Inside a palm-sized quadcopter the battery lies between two circuit boards. This part guides it, keeps it off both and holds it in. Datum: body centre at floor level, tail to +y, mm.

- Battery: 20 x 38 x 7.5, 10.5 g, pushed in from the tail until its ends lie at y -15.7 and 22.3, against a foam pad, 2 thick and squeezed by 0.5, on the belly's wall at y -17.2. With age it grows 0.5 in width and a tenth in thickness. A hand pull must free it; a knock must not.
- Lower board: top face z 4.3, to be clamped on two 1.6 pegs at (-5.6, -11.4) and (6.6, 12.6) that end at z 6.6.
- Upper board: underside z 16.9; its screw heads, 2.5 across at (-7.5, -9) and (7.5, 8.5), and its motor wires reach down to z 16.4. None of these is to be touched.
- Canopy ribs press down at x ±10.5 to ±11.8, y ±7.2, z 16.3.
- Belly: flanks at x ±12, but -11.75 round the record button, between y -9.5 and -2.5, and ±10.3 between y -3 and 3; rear sill at y 16 to 17.3, top z 6, with a notch 8.4 wide and 0.9 deep.
- 200,000 a year.

A full box would be heavy and hard to core, so I use a 1 mm floor with two bridges over the battery. They leave an opening of 20.7 x 8.25 mm for the aged cell and end at z 16.3, 0.6 mm under the upper board but only about 0.1 mm under its screw heads and wires. The canopy's ribs bear on their posts. Each bridge has a ramp toward the tail, so that the pouch doesn't catch on the way in.

The mould's core rises through windows in the floor under each bridge, so this ABS part needs no slides.

Two posts go down to the lower board. Their six-sided holes, 1.54 mm across flats, are crushed onto the 1.6 mm pegs, which fixes the holder and clamps the board in one push.

At the tail a tongue 7.4 mm wide, freed by two slots, carries a 1.6 mm rib behind the battery. That is twice the headroom, so a battery lifted to the roof is still held. A 65 degree face holds it and a 24 degree one lets it in. The release force is to be tested.

CAD program (CadQuery, mm):

```python
"""Battery holder."""

import math
import cadquery as cq

BELLY_END = 17.3
BOARD_T = 0.8
VIDEO_Z = 3.5
VIDEO_PEGS, VIDEO_PEG_D = ((-5.6, -11.4), (6.6, 12.6)), 1.6
CELL = (20, 38, 7.5)
BULKHEAD_Y = -17.2
PAD = (18, 6, 2)
PAD_SQUEEZE = 0.5
CELL_Y = BULKHEAD_Y + PAD[2] - PAD_SQUEEZE
TRAY_Z, TRAY_T, POST_T, ROOF_T = 6, 1, 1.1, 1.05
BAY_PLAY, HEADROOM = 0.35, 0.75  # for a pouch 0.5 over its width, and swollen by a tenth
CELL_Z = TRAY_Z + TRAY_T
BAY_X, BAY_TOP = CELL[0] / 2 + BAY_PLAY, CELL_Z + CELL[2] + HEADROOM
ROOF_TOP = BAY_TOP + ROOF_T
HOOP_Y, HOOP_L, RAMP = (-7.2, 7.2), 3.4, (0.7, 0.4)  # each bridge has a ramp toward the tail: its length and rise
TONGUE_W, TONGUE_Y = 7.4, (14, 27.5)
RIB_H, RIB_ANGLES = 1.6, (65, 24)  # the catch is twice the headroom high; its holding face and its lead-in


def slope(degrees):
    return math.tan(math.radians(degrees))


def post(x, y, z0, z1, d, draft=0.7):
    """A round boss, pin or cored hole that is d across at z1 and grows toward its root at z0."""
    h = abs(z1 - z0)
    return cq.Solid.makeCone(d / 2 + h * slope(draft), d / 2, h, cq.Vector(x, y, z0), cq.Vector(0, 0, z1 - z0))


def rib(xs, ys, z0, z1, draft=0.7):
    """A block that spans xs and ys at z1 and grows toward its root at z0."""
    def outline(z, g):
        points = [(xs[0] - g, ys[0] - g, z), (xs[1] + g, ys[0] - g, z), (xs[1] + g, ys[1] + g, z), (xs[0] - g, ys[1] + g, z)]
        return cq.Wire.makePolygon([cq.Vector(*p) for p in points], close=True)
    return cq.Solid.makeLoft([outline(z0, abs(z1 - z0) * slope(draft)), outline(z1, 0)], True)


def hoop_window(y):
    """The room under one of the holder's two bridges and its ramp, open through the floor."""
    front, knee, back = y - HOOP_L / 2 - 0.1, y + HOOP_L / 2, y + HOOP_L / 2 + RAMP[0] + 0.1
    g = (BAY_TOP - TRAY_Z + 1) * slope(1)
    side = [(front - g, TRAY_Z - 1), (back + g, TRAY_Z - 1), (back, BAY_TOP + RAMP[1]), (knee, BAY_TOP), (front, BAY_TOP)]
    room = cq.Workplane("YZ").polyline(side).close().extrude(20, both=True)
    return room.intersect(cq.Workplane(obj=rib((-BAY_X, BAY_X), (-20, 20), TRAY_Z - 1, BAY_TOP + RAMP[1], 0.5)))


def make_battery_holder():
    half, front, back = CELL[0] / 2 - 0.3, CELL_Y + 0.2, CELL_Y + CELL[1]
    side = BAY_X + POST_T
    tray = cq.Workplane("XY", origin=(0, 0, TRAY_Z))
    edge = [(half - 1.5, front), (half, front + 1.5), (half, BELLY_END - 0.3),
            (TONGUE_W / 2, BELLY_END - 0.3), (TONGUE_W / 2, TONGUE_Y[1] - 1), (TONGUE_W / 2 - 1, TONGUE_Y[1])]
    holder = tray.polyline(edge + [(-x, y) for x, y in edge[::-1]]).close().extrude(TRAY_T)
    holder = holder.union(
        tray.pushPoints([(0, y + RAMP[0] / 2) for y in HOOP_Y])
        .rect(2 * side + 0.3, HOOP_L + RAMP[0] + 2.6)
        .extrude(TRAY_T)
    )
    holder = holder.cut(
        tray.pushPoints([(i * (TONGUE_W / 2 + 0.5), (TONGUE_Y[0] + BELLY_END) / 2) for i in (-1, 1)])
        .rect(1, BELLY_END - TONGUE_Y[0])
        .extrude(TRAY_T)
    )
    # two bridges keep the battery off the flight board and its screws; the canopy's ribs bear on their posts
    for y in HOOP_Y:
        bridge = rib((-side, side), (y - HOOP_L / 2, y + HOOP_L / 2 + RAMP[0]), CELL_Z, ROOF_TOP, 0.6)
        holder = holder.union(cq.Workplane(obj=bridge)).cut(hoop_window(y))
    # the rib on the springy tongue keeps the battery in; a pull, or a thumb on its lead-in, frees it
    hold, lead = (RIB_H / slope(a) for a in RIB_ANGLES)
    holder = holder.union(
        cq.Workplane("YZ")
        .polyline([(back, CELL_Z), (back + hold + 0.4 + lead, CELL_Z), (back + hold + 0.4, CELL_Z + RIB_H), (back + hold, CELL_Z + RIB_H)])
        .close()
        .extrude(TONGUE_W / 2 - 1, both=True)
    )
    # two posts are pressed down the belly's pegs until they clamp the video board; the flats of their holes are crushed
    foot = VIDEO_Z + BOARD_T
    for x, y in VIDEO_PEGS:
        holder = holder.union(cq.Workplane(obj=post(x, y, TRAY_Z, foot, 3.4)))
    holder = holder.cut(
        cq.Workplane("XY", origin=(0, 0, foot))
        .pushPoints(VIDEO_PEGS)
        .polygon(6, (VIDEO_PEG_D - 0.06) / math.cos(math.pi / 6))
        .extrude(CELL_Z - foot)
    )
    for x, y in VIDEO_PEGS:
        lead_in = cq.Solid.makeCone(VIDEO_PEG_D / 2 + 0.3, VIDEO_PEG_D / 2 - 0.1, 0.4, cq.Vector(x, y, foot))
        holder = holder.cut(cq.Workplane(obj=lead_in))
    return holder


result = make_battery_holder()
```
